- What the user holds: the outer cover of a microscope objective, gripped to screw it in and out.
- Datum: the front face of the barrel's 24 mm flange; distances run towards the specimen.
- Barrel: 22.16 mm h7 register from 0 to 1.5 mm; M22 × 0.5 thread from 2.6 to 6.6 mm; 17.5 mm waist to 29.7 mm, narrowing to 15.3 mm at its end, 30.8 mm.
- Lens cell: 12 mm across from 29.7 to 32.5 mm, then narrowing to the objective's tip at 33.4 mm. The tip must stay foremost.
- Neither the barrel's front end nor the lens cell may be touched.
- Loads: 100 N sideways at 28.4 mm; 300 N mm of hand torque both ways.
- Width 28 mm at most, to clear neighbouring objectives.
- Daily handling and wiping with 70% ethanol, 5 to 40 °C.
- Yearly need: 20,000.

A grip or knock must go into the flange and not into the lens cell, so this is a hollow brass shell held only at its top. Its top face seats on the flange, a 22.2 mm register centres it, and an M22 × 0.5 thread with thread lock carries the torque.

The outside is 24 mm, as wide as the flange. That leaves 1.0 mm of wall over the thread and 0.9 mm at its relief. The sideways push causes under 12 MPa, at the 0.6 mm wide top face, while that joint stays tight. Below, the bore is 21.45 mm. The nose tapers to 16 mm, and its 0.9 mm floor stops 0.3 mm beyond the barrel's end. A 12.3 mm hole clears the cell by 0.15 mm all round, and the tip stands 33.4 − 32 = 1.4 mm proud.

It is turned and tumbled satin. The 23.8 mm land at the top is then cut bright, along with the inside. Nickel-chrome stands up to handling and ethanol; thread and register are masked to keep their fits.

The model, in build123d:

```python
"""Sleeve. The origin is the middle of its top face, on the barrel's flange; Z points away from the specimen.

Names that end in _Z are heights above the objective's tip.
"""

from build123d import *

BODY_D = 24
SHOULDER_Z = 34.3
FLANGE_H = 0.9
SLEEVE_TOP_Z = SHOULDER_Z - FLANGE_H
LAND_D, LAND_H = 23.8, 0.8  # bright-turned land at the sleeve's top
TAPER_Z = 5
NOSE_D, NOSE_Z = 16, 1.4
EDGE = 0.2  # broken edges
RELIEF_W = 1.1
PASSAGE_D = 12.3  # lets the lens cell through
REGISTER_D = 22.2
SLEEVE_THREAD_D = 22
SLEEVE_BORE, SLEEVE_FLOOR, SLEEVE_FLOOR_D = 21.45, 0.9, 15.4
SLEEVE_MOUTH_H, SLEEVE_THREAD_END = 2, 7.3  # depths from the sleeve's top
SLEEVE_END = NOSE_Z - SLEEVE_TOP_Z
SLEEVE_TAPER = TAPER_Z - SLEEVE_TOP_Z
SLEEVE_OUTSIDE = [(LAND_D, 0), (LAND_D, (BODY_D - LAND_D) / 2 - LAND_H), (BODY_D, -LAND_H), (BODY_D, SLEEVE_TAPER), (NOSE_D, SLEEVE_END)]
SLEEVE_MOUTH = [(REGISTER_D + 2 * EDGE, 0), (REGISTER_D, -EDGE), (REGISTER_D, -SLEEVE_MOUTH_H)]
SLEEVE_HOLLOW = [
    (SLEEVE_BORE, SLEEVE_TAPER), (SLEEVE_FLOOR_D, SLEEVE_END + SLEEVE_FLOOR),
    (PASSAGE_D, SLEEVE_END + SLEEVE_FLOOR), (PASSAGE_D, SLEEVE_END)]
UP = (Align.CENTER, Align.CENTER, Align.MIN)


def turned(contour):
    """The solid between a contour and the axis."""
    with BuildPart() as body:
        with BuildSketch(Plane.XZ):
            with BuildLine():
                Polyline((0, contour[0][1]), *[(d / 2, z) for d, z in contour], (0, contour[-1][1]), close=True)
            make_face()
        revolve(axis=Axis.Z)
    return body.part


with BuildPart() as sleeve:
    add(turned(SLEEVE_OUTSIDE))
    add(turned(SLEEVE_MOUTH + [(SLEEVE_BORE, -SLEEVE_MOUTH_H)] + SLEEVE_HOLLOW), mode=Mode.SUBTRACT)
    with Locations((0, 0, -SLEEVE_THREAD_END - RELIEF_W)):  # thread and relief
        Cylinder(SLEEVE_THREAD_D / 2, SLEEVE_THREAD_END, align=UP, mode=Mode.SUBTRACT)
        Cylinder(REGISTER_D / 2, RELIEF_W, align=UP, mode=Mode.SUBTRACT)
    chamfer(sleeve.faces().sort_by(Axis.Z)[0].inner_wires()[0].edges(), EDGE)

result = sleeve.part
```
